Background: between its wheels, a robot's track is pressed down by rollers in a frame. Two posts a side carry each frame from the hull's wall. You are to design the post. Datum: its axis at the wall's outer face, distances outward.

Requirements:
- Wall: 10 mm aluminium, with an 11 mm through hole and a recess 16 mm across and 5.5 mm deep in the outer face. It can be reached from inside, and no water may enter.
- Frame: 4 mm sheet tabs, 30 mm wide, with their top face 7 mm below the axis, flat from 17.75 mm outward. Nearer the wall they bend down, 8 mm in outer radius, into the frame's side at 9.75. Holes of 4.5 mm at 28.75 and 50.75, reached from below.
- Load: 5,000 N upward at 39.75 when the robot drops 600 mm.
- Room: the track's outer edge is at 71.5.
- Mud and salt water.
- Four per robot, 400 a year.

The post is a short cantilever, so its root decides the size. I turn it from 25 mm 6061-T6, 63.5 mm long outside the wall, and mill the flats.

A 16 mm spigot, 5 mm long, fits the wall's recess and takes the shear; 0.5 mm stays free behind it, so that the shoulder seats on the wall. An O-ring in its groove keeps water out. One M10 screw from inside draws the post to the wall. At 55 N m it pulls with about 27 kN, while the drop asks for 5,000 x 39.75 / 12.5 = 16 kN.

The underside is flat from 10 mm outward, 7 mm below the axis, and gives the tabs a seat with two blind M4 threads. The round part clears the tabs' bend by only 0.14 mm, and their holes let the frame shift 0.25 mm either way. Push the frame outward before tightening its screws, or the bend can catch on the round part and hold the tabs off their seat. A second flat on top begins only at 17 mm, so the metal near the wall stays thick.

At the root, with the M10 hole taken out, the stress is 5,000 x 39.75 / 1,495 = 133 MPa. Where the post becomes 14 mm thick it is 5,000 x 22.75 / 700 = 163 MPa, the highest value. The alloy yields at about 275 MPa. Anodising guards against salt.

CAD program (CadQuery, mm):

```python
"""Bogie post."""

import cadquery as cq

PITCH = {2.5: 0.45, 3: 0.5, 4: 0.7, 5: 0.8, 6: 1, 10: 1.5}
LEAD_IN = 0.5
SLIP = 0.04
WIDTH = 470
TRACK_W = 63.5
TRACK_X = (WIDTH - TRACK_W) / 2
HULL_W = 327
WALL_X = HULL_W / 2
ORING_GROOVE_W = 2.1
POST_D = 25
POST_L = 63.5
POST_FLATS = 14
POST_ROUND_TOP, POST_ROUND_UNDER, POST_SCREWS = 17, 10, 22
POST_SPIGOT, POST_SPIGOT_L, POST_THREAD, STRAP_THREAD = 16, 5, 20.5, 8.2  # one M10 screw at 55 N m draws each post onto the wall
POST_GROOVE_D = 13.7
POST_GROOVE_AT = 1.2


def pilot_depth(m, depth):
    return depth + 1.6 * PITCH[m]


def tap(at, m, depth):
    """A blind thread along the normal from each current location, with its pilot hole."""
    thread = at.circle(m / 2).extrude(depth)
    pilot = at.circle((m - PITCH[m]) / 2).extrude(pilot_depth(m, depth))
    return thread.union(pilot)


def stepped(start, *steps):
    """A round piece, from z = start through steps of (diameter, end)."""
    points = [(0, start)]
    for d, end in steps:
        points += [(d / 2, points[-1][1]), (d / 2, end)]
    points.append((0, steps[-1][1]))
    return cq.Workplane("XZ").polyline(points).close().revolve(360, (0, 0), (0, 1))


post = stepped(
    -POST_SPIGOT_L,
    (POST_SPIGOT - SLIP, -POST_GROOVE_AT - ORING_GROOVE_W),
    (POST_GROOVE_D, -POST_GROOVE_AT),
    (POST_SPIGOT - SLIP, 0),
    (POST_D, POST_L),
)
post = post.faces("<Z or >Z").edges().chamfer(LEAD_IN)

for k, start in ((1, POST_ROUND_TOP), (-1, POST_ROUND_UNDER)):
    post = post.cut(
        cq.Workplane("XY")
        .box(POST_D, POST_D, POST_L, centered=(True, True, False))
        .translate((0, k * (POST_FLATS + POST_D) / 2, start))
    )

post = post.cut(tap(cq.Workplane("XY", origin=(0, 0, -POST_SPIGOT_L)), 10, POST_THREAD))

post_holes = cq.Workplane("ZX", origin=(0, -POST_FLATS / 2, TRACK_X - WALL_X)).pushPoints(
    [(k * POST_SCREWS / 2, 0) for k in (-1, 1)]
)
post = post.cut(tap(post_holes, 4, STRAP_THREAD))

result = post
```
